- Shuts a greased gear room in a robot's elbow and carries the motor that drives the gears.
- Datum: the driven gear's axis; x and y seen from the motor side. The pinion's axis is at (60, 0). The gears are module 1.5, with 52 and 28 teeth.
- The room's openings are 86 mm round the datum and 52 mm round the pinion. The flat face about them runs from x = -55 to 95 and y = ±52.
- In that face: 4 mm dowels at (-26, -42) and (56, -38), and M4 threads at (-41, ±24), (70, ±38), (-36, ±40) and (42, ±40). The last four also hold a hood.
- Motor: 60 mm square, 0.9 kg, spigot 50 x 3 mm, four 5.5 mm holes on 70 mm at 45°.
- A snap-in lead tube on the datum needs a 20 mm hole.
- Tooth force below 50 N. 10 a year.

Though called a cover, this plate sets how the gears mesh: their centre distance is 1.5 x (52 + 28) / 2 = 60 mm. The motor's 50 mm seat and the dowel holes are therefore milled in one set-up.

One dowel has a round hole. The other has a slot, 2 mm longer than wide, that points at the first. The pair then fixes position and angle, while the dowels' spacing may scatter. The screws, in 4.5 mm holes, only clamp.

The pinion's tips measure 1.5 x 30 = 45 mm, so it passes through the 50 mm seat.

The outline, 140 x 98 mm, overlaps the openings by 5 to 6 mm. With so little force, 6 mm of 6061-T6 is enough; it gives the motor's M5 screws one diameter of thread. It is cut from plate, as ten a year justify no casting.

CAD program (FreeCAD, mm):

```python
"""Gear cover."""

import math
import FreeCAD as App
import Part
from FreeCAD import Vector

Z = Vector(0, 0, 1)
CLEAR = {3: 3.4, 4: 4.5, 5: 5.5, 6: 6.6, 8: 9, 10: 11, 12: 13.5, 14: 16, 16: 18, 20: 21}  # clearance drills
FIT = 0.04  # play of a spigot in its seat
LEAD = 0.5  # lead-in chamfer
SLOT_RUN = 2  # a dowel's slot is this much longer than wide


def spaced(centre, pcd, n, start=0):
    """n points on a bolt circle."""
    return [centre + Vector(*polar(pcd / 2, start + 360 * k / n), 0) for k in range(n)]


def polar(r, angle):
    return r * math.cos(math.radians(angle)), r * math.sin(math.radians(angle))


def both(v, about=0):
    return about - v, about + v


WRIST_SERVO_SPIGOT = 50
WRIST_SERVO_PCD = 70
ELBOW_UP = 140
J4_MODULE = 1.5
J4_GEAR = 52
J4_PINION = 28
J4_MOTOR_Y = J4_MODULE * (J4_GEAR + J4_PINION) / 2
GEAR_COVER_T = 6
GEAR_COVER_Y = (-48, 92)
GEAR_COVER_Z = (91, 189)
HOOD_BOLTS = [(y, z) for y in (-36, 42) for z in both(40, ELBOW_UP)]
GEAR_COVER_BOLTS = [(y, z) for y, far in ((-41, 24), (70, 38)) for z in both(far, ELBOW_UP)]
HOOD_HOLES, GEAR_COVER_HOLES = ([Vector(y, z - ELBOW_UP, 0) for y, z in bolts] for bolts in (HOOD_BOLTS, GEAR_COVER_BOLTS))
GEAR_COVER_SEAT = Vector(J4_MOTOR_Y, 0, 0)
GEAR_COVER_TAPS = spaced(GEAR_COVER_SEAT, WRIST_SERVO_PCD, 4, 45)
COVER_DOWELS = [(-26, 42), (56, 38)]  # from the driven gear's axis, with y reversed: they set the centre distance of the gears
GEAR_COVER_DOWELS = [Vector(y, -z, 0) for y, z in COVER_DOWELS]
DOWEL_D = 4
LINER_D = 20


def bore(points, d):
    """Holes right through the cover."""
    return [Part.makeCylinder(d / 2, GEAR_COVER_T + 2, p - Z) for p in points]


def dowel_slot(dowels):
    """A slot for the second dowel that points at the first, so that their distance may scatter."""
    first, second = dowels
    x, r = SLOT_RUN / 2, (DOWEL_D + FIT) / 2
    wire = Part.Wire([
        Part.LineSegment(Vector(-x, -r, 0), Vector(x, -r, 0)).toShape(),
        Part.Arc(Vector(x, -r, 0), Vector(x + r, 0, 0), Vector(x, r, 0)).toShape(),
        Part.LineSegment(Vector(x, r, 0), Vector(-x, r, 0)).toShape(),
        Part.Arc(Vector(-x, r, 0), Vector(-x - r, 0, 0), Vector(-x, -r, 0)).toShape(),
    ])
    slot = Part.Face(wire).extrude(Z * (GEAR_COVER_T + 2))
    slot.Placement = App.Placement(second - Z, App.Rotation(Vector(1, 0, 0), second - first))
    return slot


def rounded_rect(xs, ys, r, height):
    box = Part.makeBox(xs[1] - xs[0], ys[1] - ys[0], height, Vector(xs[0], ys[0], 0))
    return box.makeFillet(r, [e for e in box.Edges if e.BoundBox.ZLength > height / 2])


part = rounded_rect(GEAR_COVER_Y, [z - ELBOW_UP for z in GEAR_COVER_Z], 14, GEAR_COVER_T)
part = part.cut(
    bore([Vector(0, 0, 0)], LINER_D)
    + bore([GEAR_COVER_SEAT], WRIST_SERVO_SPIGOT)
    + bore(GEAR_COVER_TAPS, 5)
    + bore(GEAR_COVER_HOLES + HOOD_HOLES, CLEAR[4])
    + bore(GEAR_COVER_DOWELS[:1], DOWEL_D)
    + [dowel_slot(GEAR_COVER_DOWELS)]
)
seat_r = WRIST_SERVO_SPIGOT / 2
part = part.cut(Part.makeCone(seat_r, seat_r + LEAD, LEAD, GEAR_COVER_SEAT + Z * (GEAR_COVER_T - LEAD)))

result = part
Part.show(result)
```
